- Front half and main frame of a module of three fans that is lowered into a bay; 20,000 a year, UL 94 V-0.
- Datum: x from the middle, y back from the inlet face, z up from the underside.
- Fans: 60 mm square, centres at x -71.5, -9.5 and 52.5, z 35, fronts at y 4.5. Each sits on four dampers of 2.5 mm bore on a 50 mm square. No 12 mm finger may reach the 56 mm blades.
- Rear cover: meets it at y 34; 1.2 mm skirt; windows 8.5 x 4 mm from y 37.5, top and bottom, at x -85, -35, 26, 78.
- Bay rails: 211 mm apart, from y 13, up to z 30; 15 mm wide left, 16.5 mm right. One way in.
- Handle: two steel spools, 12 x 3.5 mm, at y 22, z 54, outer faces at x ±105.5, 170 N each. Its arms stop at z 37.5, near y 8 to 11 and 29 to 33, with 200 N a side.
- Circuit board, 1.6 mm, at x 95.9 to 97.5; a 9.3 x 23.6 mm socket enters below at y 18.5.

Fans, pivots, stops and rails all refer to this piece, so I make it one injection moulding in PC-ABS V0, with slides for the four sides and an inside drafted by 0.6 degrees.

Each 58 mm inlet has a ring and six tangent spokes, 3 mm wide and thick. The largest gap beside the blades is 11.7 mm. The 28 mm eye faces only the hub. Pegs carry the dampers on a 1 mm foot and taper above it. Collars lead the air to the fans and end 0.5 mm short of them.

Ribs on the ends form channels of 15.5 and 17 mm, flared at the foot. The narrow one refuses the 16.5 mm rail, which keys the module. The rib heads widen into the handle's stops. Pads thicken the end walls to 3 mm round the spools, which are moulded in.

A 7 mm lip goes under the cover's skirt, with eight barbs 0.8 mm high for the windows. The underside has a port of 9.7 x 24 mm with a funnelled edge, and two ribs guide the board.

The model, in FreeCAD:

```python
"""Front shell."""

import FreeCAD as App
import Part
from FreeCAD import Vector
from math import radians, tan

LENGTH, HEIGHT, DEPTH, CORNER, EDGE = 210, 70, 47, 2, 0.5
WALL, SIDE, DRAFT = 2, 2.7, 0.6
SLOPE = tan(radians(DRAFT))
SEAM = 34
SEAM_BREAK = 0.3
SNAP_X = (-85, -35, 26, 78)
SNAP_Y = 37.5
WINDOW_W = 8.5
LAP, SKIRT, LAP_PLAY, BARB = 7, 1.2, 0.2, 0.8
FAN_COUNT, FAN_PITCH, FIRST_FAN, AXIS_Z = 3, 62, -71.5, HEIGHT / 2
FAN_X = [FIRST_FAN + k * FAN_PITCH for k in range(FAN_COUNT)]
OPENING, EYE, SPOKES, SPOKE_W, GRILLE_T = 58, 28, 6, 3, 3
COLLAR_T = 1.2
COLLAR_H = 2
PEG_D, PEG_FOOT, PEG_TIP, PEG_H = 2.5, 1, 1.8, 4.5  # only the foot touches the damper
LABEL_AT = (-45, 21)
LABEL_L = 100
LABEL_W = 19
LABEL_R = 1
RECESS = 0.3
MARK_AT, MARK = (90, 24), 15
DIMPLE_X, DIMPLE_Z, DIMPLE_D, DIMPLE_H = 101.5, 50, 3.2, 0.6
RIB_TOP, RIB_FOOT, RIB_T, RIB_H, RIB_FLARE = 37.5, 12, 2.5, 3, 2.5
RIB_Y = {-1: (11.5, 29.5), 1: (11.5, 31)}  # channels for the bay's rails, 15.5 wide on the left; 17 on the right keys the module
ANVIL_Y, ANVIL_H = (7.5, SEAM - EDGE), 4  # heads of the ribs, which stop the handle
PIVOT_Y = 22
PIVOT_Z = 54
INSERT_D, INSERT_L, INSERT_OUT, WAIST_D, WAIST_W, PAD_W = 12, 3.5, 0.5, 9, 1.3, 17  # knurled
PIVOT_X = LENGTH / 2 + INSERT_OUT
BOARD_X = 97.5
BOARD_T = 1.6
BOARD_PLAY = 0.25
GUIDE_T, GUIDE_H, GUIDE_L, GUIDE_LEAD, SHELF_L = 1.5, 3, 26, 0.9, 4
CARD_A = 5
CARD_L = 7
PORT, FUNNEL = (9.7, 24), 1.2  # centres the host's floating socket, 9.3 x 23.6; the board floats by the rest
HOLE_PITCH = 50

GUIDE_X = [BOARD_X - BOARD_T / 2 + way * (BOARD_T / 2 + BOARD_PLAY + GUIDE_T / 2) for way in (-1, 1)]

# Both planes have their origin at the height of the fans' axes
FRONT = App.Placement(Vector(0, 0, AXIS_Z), App.Rotation(Vector(1, 0, 0), 90))  # seen from the inlet, y up
SHELL_FLOOR = App.Placement(Vector(0, WALL, AXIS_Z), App.Rotation(Vector(1, 0, 0), -90))  # seen from inside, y down


def rounded(length, width, radius, z=0):
    x, y = length / 2, width / 2
    a, b = x - radius, y - radius
    up = Vector(0, 0, 1)
    return Part.Wire([
        Part.makeLine(Vector(x, -b, z), Vector(x, b, z)),
        Part.makeCircle(radius, Vector(a, b, z), up, 0, 90),
        Part.makeLine(Vector(a, y, z), Vector(-a, y, z)),
        Part.makeCircle(radius, Vector(-a, b, z), up, 90, 180),
        Part.makeLine(Vector(-x, b, z), Vector(-x, -b, z)),
        Part.makeCircle(radius, Vector(-a, -b, z), up, 180, 270),
        Part.makeLine(Vector(-a, -y, z), Vector(a, -y, z)),
        Part.makeCircle(radius, Vector(a, -b, z), up, 270, 360),
    ])


def polygon(points):
    return Part.Face(Part.makePolygon(points + [points[0]]))


def disc(x, radius, y, height):
    """A cylinder on the axis of a fan."""
    return Part.makeCylinder(radius, height, Vector(x, y, AXIS_Z), Vector(0, 1, 0))


def drafted(x, z, length, width, height):
    """A drafted block on the shell's floor."""
    lean = height * SLOPE
    x1, x2, z1, z2 = x - length / 2, x + length / 2, z - width / 2, z + width / 2
    return Part.makeWedge(x1, WALL, z1, z1 + lean, x1 + lean, x2, WALL + height, z2, z2 - lean, x2 - lean)


def edges_at(shape, y):
    return [e for e in shape.Edges if all(abs(v.Y - y) < 1e-5 for v in e.Vertexes)]


def room():
    """The drafted inside of the shell, from its floor to past its rim."""
    length, width, radius = LENGTH - 2 * SIDE, HEIGHT - 2 * SIDE, 2 * EDGE
    lean = DEPTH * SLOPE
    inside = Part.makeLoft([
        rounded(length, width, radius),
        rounded(length + 2 * lean, width + 2 * lean, radius + lean, DEPTH),
    ], True, True)
    inside.Placement = SHELL_FLOOR
    return inside.makeFillet(EDGE, edges_at(inside, WALL))


def fittings():
    """What stands on the floor: fan pegs, and the board's guide and shelf."""
    parts = []
    for x, way in zip(GUIDE_X, (1, -1)):
        inner, outer = x + way * GUIDE_T / 2, x - way * GUIDE_T / 2
        guide = polygon([
            Vector(outer, WALL, WALL),
            Vector(inner, WALL, WALL),
            Vector(inner, WALL + GUIDE_H - GUIDE_LEAD, WALL),
            Vector(inner - way * GUIDE_LEAD, WALL + GUIDE_H, WALL),
            Vector(outer, WALL + GUIDE_H, WALL),
        ])
        parts.append(guide.extrude(Vector(0, 0, HEIGHT - 2 * WALL)))
    shelf = drafted(sum(GUIDE_X) / 2, SIDE + CARD_L - GUIDE_T / 2, GUIDE_X[1] - GUIDE_X[0], GUIDE_T, SHELF_L)
    parts.append(shelf.makeChamfer(EDGE, edges_at(shelf, WALL + SHELF_L)))
    peg = polygon([
        Vector(0, 0, 0),
        Vector(PEG_D / 2 + SLOPE * PEG_FOOT, 0, 0),
        Vector(PEG_D / 2, PEG_FOOT, 0),
        Vector(PEG_TIP / 2, PEG_FOOT + EDGE, 0),
        Vector(PEG_TIP / 2 - SLOPE * PEG_H, PEG_H - EDGE, 0),
        Vector(PEG_TIP / 4, PEG_H, 0),
        Vector(0, PEG_H, 0),
    ]).revolve(Vector(0, 0, 0), Vector(0, 1, 0), 360)
    for x in FAN_X:
        for dx in (-HOLE_PITCH / 2, HOLE_PITCH / 2):
            for dz in (-HOLE_PITCH / 2, HOLE_PITCH / 2):
                parts.append(peg.translated(Vector(x + dx, WALL, AXIS_Z + dz)))
    return parts


def make_insert():
    """A spool: the wall that is moulded into its waist keeps it from tilting."""
    return polygon([
        Vector(-INSERT_L / 2, 0, 0),
        Vector(-INSERT_L / 2, INSERT_D / 2, 0),
        Vector(-WAIST_W / 2, INSERT_D / 2, 0),
        Vector(-WAIST_W / 2, WAIST_D / 2, 0),
        Vector(WAIST_W / 2, WAIST_D / 2, 0),
        Vector(WAIST_W / 2, INSERT_D / 2, 0),
        Vector(INSERT_L / 2, INSERT_D / 2, 0),
        Vector(INSERT_L / 2, 0, 0),
    ]).revolve(Vector(0, 0, 0), Vector(1, 0, 0), 360)


spoke = Part.makeBox(
    SPOKE_W, GRILLE_T, ((OPENING / 2 + COLLAR_T) ** 2 - (EYE / 2) ** 2) ** 0.5,
    Vector(EYE / 2, 0, AXIS_Z),
)
spokes = [spoke.rotated(Vector(0, 0, AXIS_Z), Vector(0, -1, 0), k * 360 / SPOKES) for k in range(SPOKES)]
grille = (
    disc(0, EYE / 2 + SPOKE_W, 0, GRILLE_T)
    .multiFuse(spokes)
    .cut(disc(0, EYE / 2, 0, GRILLE_T))
    .common(disc(0, OPENING / 2 + COLLAR_T / 2, 0, GRILLE_T))
)
barb_w = WINDOW_W - 2 * EDGE
barb = polygon([
    Vector(-barb_w / 2, SNAP_Y + LAP_PLAY, 0),
    Vector(-barb_w / 2, SEAM + LAP, 0),
    Vector(-barb_w / 2, SNAP_Y + 1, BARB),
    Vector(-barb_w / 2, SNAP_Y + LAP_PLAY, BARB),
]).extrude(Vector(barb_w, 0, 0))

shell = Part.Face(rounded(LENGTH, HEIGHT, CORNER)).extrude(Vector(0, 0, -SEAM))
shell.Placement = FRONT
shell = shell.makeFillet(EDGE, edges_at(shell, 0))
shell = shell.makeChamfer(SEAM_BREAK, edges_at(shell, SEAM))
step = SKIRT + LAP_PLAY
# lip under the cover's skirt
lip = Part.Face(rounded(LENGTH - 2 * step, HEIGHT - 2 * step, CORNER - EDGE, -SEAM)).extrude(Vector(0, 0, -LAP))
lip.Placement = FRONT
shell = shell.fuse(lip).cut(room())
barbs = []
for x in SNAP_X:
    for z, turn in ((HEIGHT - step, 0), (step, 180)):
        barbs.append(barb.rotated(Vector(0, 0, 0), Vector(0, 1, 0), turn).translated(Vector(x, 0, z)))
shell = shell.multiFuse(barbs).removeSplitter()

# Grilles
collars = []  # air collars, tied by ribs to top and underside
for x in FAN_X:
    shell = shell.cut(disc(x, OPENING / 2, 0, WALL))
    tie = Part.makeBox(COLLAR_T, COLLAR_H, HEIGHT - 2 * WALL, Vector(x - COLLAR_T / 2, WALL, WALL))
    collars.append(
        disc(x, OPENING / 2 + COLLAR_T, WALL, COLLAR_H)
        .fuse(tie)
        .cut(disc(x, OPENING / 2, WALL, COLLAR_H))
    )
shell = shell.multiFuse(collars + fittings()).removeSplitter()
shell = shell.multiFuse([grille.translated(Vector(x, 0, 0)) for x in FAN_X]).removeSplitter()
for x in (-DIMPLE_X, DIMPLE_X):
    shell = shell.cut(Part.makeCylinder(DIMPLE_D / 2, DIMPLE_H, Vector(x, 0, DIMPLE_Z), Vector(0, 1, 0)))
# the board's guide runs on under the top
top_guides = [drafted(x, HEIGHT - SIDE - EDGE, GUIDE_T, GUIDE_H + EDGE, GUIDE_L) for x in GUIDE_X]
shell = shell.multiFuse(top_guides)

# Ends: guide ribs, flared at the foot and headed by anvils; pads round the pivots' inserts
ribs = []
for way, channel in RIB_Y.items():
    for y, anvil, out in zip(channel, ANVIL_Y, (-1, 1)):
        inner, outer, flare = y - out * RIB_T / 2, y + out * RIB_T / 2, out * RIB_FLARE / 2
        outline = [(inner, RIB_FOOT + RIB_FLARE), (inner + flare, RIB_FOOT), (outer + flare, RIB_FOOT), (outer, RIB_FOOT + RIB_FLARE),
                   (outer, RIB_TOP - ANVIL_H), (anvil, RIB_TOP - ANVIL_H), (anvil, RIB_TOP), (inner, RIB_TOP)]
        rib = polygon([Vector(way * LENGTH / 2, v, w) for v, w in outline])
        ribs.append(rib.extrude(Vector(way * RIB_H, 0, 0)))
pad = INSERT_L - INSERT_OUT + (PIVOT_Y - WALL) * SLOPE - SKIRT
pads = [
    drafted(way * (LENGTH - 2 * SKIRT - pad) / 2, PIVOT_Z, pad, PAD_W, PIVOT_Y + PAD_W / 2 - WALL)
    for way in (-1, 1)
]
shell = shell.multiFuse(ribs + pads).removeSplitter()
for way in (-1, 1):
    shell = shell.cut(make_insert().translated(Vector(way * (PIVOT_X - INSERT_L / 2), PIVOT_Y, PIVOT_Z)))

# Top: recesses for the label and for the air flow arrow
label = Part.Face(rounded(LABEL_L + EDGE, LABEL_W + EDGE, LABEL_R)).extrude(Vector(0, 0, -RECESS))
label = label.translated(Vector(*LABEL_AT, HEIGHT))
arrow = MARK - 4
arrow_h = arrow * 3 ** 0.5 / 2
mark = Part.makeBox(MARK, MARK, RECESS, Vector(-MARK / 2, -MARK / 2, -RECESS)).cut(
    polygon([
        Vector(-arrow / 2, -arrow_h / 2, 0),
        Vector(arrow / 2, -arrow_h / 2, 0),
        Vector(0, arrow_h / 2, 0),
    ]).extrude(Vector(0, 0, -RECESS))
)
mark = mark.translated(Vector(*MARK_AT, HEIGHT))
shell = shell.cut(label).cut(mark)

# Underside: the funnelled port for the host's socket
port_x, port_y = BOARD_X - BOARD_T / 2, DEPTH / 2 - CARD_A
shell = shell.cut(Part.makeBox(*PORT, SIDE, Vector(port_x - PORT[0] / 2, port_y - PORT[1] / 2, 0)))
shell = shell.removeSplitter()
port_edges = []
for edge in shell.Edges:
    centre = edge.CenterOfMass
    if (abs(centre.x - port_x) < PORT[0] / 2 + 0.5
            and abs(centre.y - port_y) < PORT[1] / 2 + 0.5
            and abs(centre.z) < 0.1):
        port_edges.append(edge)
shell = shell.makeChamfer(FUNNEL, port_edges)

result = shell
Part.show(result)
```
